Solder ends at 240 V mains reach z 40.2 under an earthed steel roof whose underside is z 42.19. The rule is 2.5 mm through air, or solid insulation between.

Datum: middle of the shelf's rear lower edge; x rearwards, y left seen from the front, z up; mm.

- Solder ends lie within x −64.1 to −8 and y −202 to 205.
- Roof: front bend ends at x −66.49, rear bends start at x −3.22 (none beyond y −144); side walls y ±217.79; cut away behind x −16 from y −144 to −44.
- Board below: cut away behind x −12.5 from y −139.5 to −47.5.
- Posts, 4.2 diameter, at x −62.3: y −107, −23, −2.6, 81.4, 101.8, 185.8; x −10: y −24, 47, 81, 191; and (−22.5, −99.5), (−28, −148.5), (−28, −210).
- An earth wire's hole, 3.4, at (−46, 210) stays uncovered.
- Flame-retardant; 2,000 a year.

Only 2.0 mm of air separates the solder ends from the roof, so solid insulation has to go between. A 0.5 mm polycarbonate V0 film, glued to the roof, still leaves 1.5 mm above the solder.

The film is cut flat with a steel-rule die, which suits plain holes and edges. Holes of 5 mm clear the 4.2 mm posts by 0.4 mm all round. At the six front posts a closed hole would leave a web of only 1.5 mm to the edge, so those holes run out as open slots.

The outline keeps off the roof's bends, where film would lift. It follows the notch of the board, so the board stays covered up to its own edge. The roof is cut back further there, so the film's rim stands 3.5 to 4.5 mm past the roof's edge, with nothing to glue to. On the earth wire's side it ends at y 208.3, just short of the hole and still 3 mm past the last solder end.

The part in OpenSCAD (millimetres):

```openscad
// Deck liner.

$fn = 96;

T = 1.21; // 18 gauge sheet
R = 0.8; // inside bend radius
B = T + R; // from a bend's outer corner to the flat
H = 43.4;
HALF = 219;
UNDER = H - T;
INNER = HALF - T;
SEAM = -68.5;
PITCH = 104.4;
BAYS = [for (k = [0:2]) -63.5 + k * PITCH];
FILM = 0.5;
PLUG_Y = -1.5; // from the middle of a bay to the middle of its connector
MOUNT_X = -62.3;
MOUNT_HOLES = [for (s = [-1, 1]) [MOUNT_X, s * 42]];
BAY_POSTS = [for (bay = BAYS, p = MOUNT_HOLES) [p[0], bay + PLUG_Y + p[1]]];
REAR_POSTS = concat(
    [for (y = [-24, 47, 81, 191]) [-10, y]],
    [[-22.5, -99.5], [-28, -148.5], [-28, -210]]
);
DECK_POSTS = concat(BAY_POSTS, REAR_POSTS);
BOARD_NOTCH = [-12.5, -139.5, -47.5];

x = BOARD_NOTCH[0];
y0 = BOARD_NOTCH[1];
y1 = BOARD_NOTCH[2];
left = SEAM + B + 0.2;
low = 1.5 - INNER;
high = INNER - 9.5;
outline = [
    [left, low],
    [-1.5, low],
    [-1.5, y0],
    [x, y0],
    [x, y1],
    [-4.4, y1],
    [-4.4, high],
    [left, high],
];

// the bay posts' holes are open to the seam
module slots() {
    for (p = BAY_POSTS)
        translate([(SEAM + p[0]) / 2, p[1]])
            square([MOUNT_X - SEAM, 5], center = true);
}

module liner() {
    difference() {
        polygon(outline);
        for (p = DECK_POSTS)
            translate(p) circle(r = 2.5);
        slots();
    }
}

translate([0, 0, UNDER - FILM])
    linear_extrude(height = FILM)
        liner();
```
